A position sensor of 11 x 10 mm lies in a pocket with its lower face flush with the ceiling of a servo's electronics bay, and this piece keeps it there against shocks and spaces the circuit board below; 3,000 are needed a year. Measured from the ceiling and the output shaft's axis, the sensor's 6 mm rotor turns on the axis, its three pins leave toward +x from 4 mm out, the board's top face is 5.5 mm down, and two M1.6 screws come up through the board into the ceiling at x −2.5, y ±6.7 mm. The bay's walls stand 8.8 mm from the axis toward −x and ±y, with cut corners, and the sealed bay gets warm from a motor.

One piece does both jobs, so the board's two screws hold sensor, spacer and board together. It is moulded in PA6-GF30, which insulates, stands the warmth and forms plate and posts in one shot.

The plate is 1.4 mm thick and follows the bay's end with 0.2 mm to spare, so the walls keep it from turning. A 6.4 mm hole clears the rotor. The plate stops 2 mm past the axis, which opens it into a horseshoe and leaves the sensor's pins and their wires free.

Two posts of 3.4 mm run 4.1 mm down from the plate and meet the board 5.5 mm below the ceiling. Their 1.8 mm holes pass the M1.6 screws and leave about 0.8 mm of wall. The posts taper by half a degree so that they leave the mould, which parts at the face that bears on the sensor.

CAD program (CadQuery, mm):

```python
"""Sensor retainer. A horseshoe that follows the bay's end, round the potentiometer's rotor; its two posts stand on the board.

Heights are above the servo's base and x starts at the middle of its case: the bay's ceiling is at z = 15.5, the output shaft's axis at x = -10.25.
"""

import math
import cadquery as cq

LENGTH = 40.5
WIDTH = 20
END_X = 10.25  # the bay's two ends are centred this far to either side of the case's middle, the one toward -x on the output shaft
ROOM, ROOM_R = 8.8, 5
BAY_TOP = 15.5
OUT_X = -END_X
SMALL_SCREW_HOLE = 1.8
RETAINER, RETAINER_END, RETAINER_T, RETAINER_HOLE, RETAINER_R, POST_D = 8.6, 2, 1.4, 6.4, 0.5, 3.4
POSTS = [(OUT_X - 2.5, y) for y in (-6.7, 6.7)]
BOARD_Z = 9
BOARD_T = 1
BOARD_TOP = BOARD_Z + BOARD_T
DRAFT = 1


def level(z):
    return cq.Workplane("XY", origin=(0, 0, z))


def octagon_corners(half):
    flat = half * math.tan(math.pi / 8)
    quarter = [(END_X + half, flat), (END_X + flat, half)]
    upper = quarter + [(-x, y) for x, y in reversed(quarter)]
    return upper + [(-x, -y) for x, y in upper]


def octagon_radius(half):
    return ROOM_R + half - ROOM


def octagon(half, z, height):
    """The bay's outline over its whole length, with cut and rounded corners, given by half its width."""
    return (
        level(z)
        .polyline(octagon_corners(half))
        .close()
        .extrude(height)
        .edges("|Z")
        .fillet(octagon_radius(half))
    )


plate = BAY_TOP - RETAINER_T
beyond_end = (
    level(plate)
    .center(OUT_X + RETAINER_END, 0)
    .box(LENGTH, WIDTH, RETAINER_T, centered=(False, True, False))
)
rotor_hole = level(plate).center(OUT_X, 0).circle(RETAINER_HOLE / 2).extrude(RETAINER_T)

retainer = (
    octagon(RETAINER, plate, RETAINER_T)
    .cut(beyond_end)
    .cut(rotor_hole)
    .edges("|Z")
    .edges(">X")
    .fillet(RETAINER_R)
)
retainer = (
    retainer.copyWorkplane(level(plate))
    .pushPoints(POSTS)
    .circle(POST_D / 2)
    .extrude(BOARD_TOP - plate, taper=DRAFT / 2)
)
retainer = retainer.copyWorkplane(level(BAY_TOP)).pushPoints(POSTS).hole(SMALL_SCREW_HOLE)

result = retainer
```
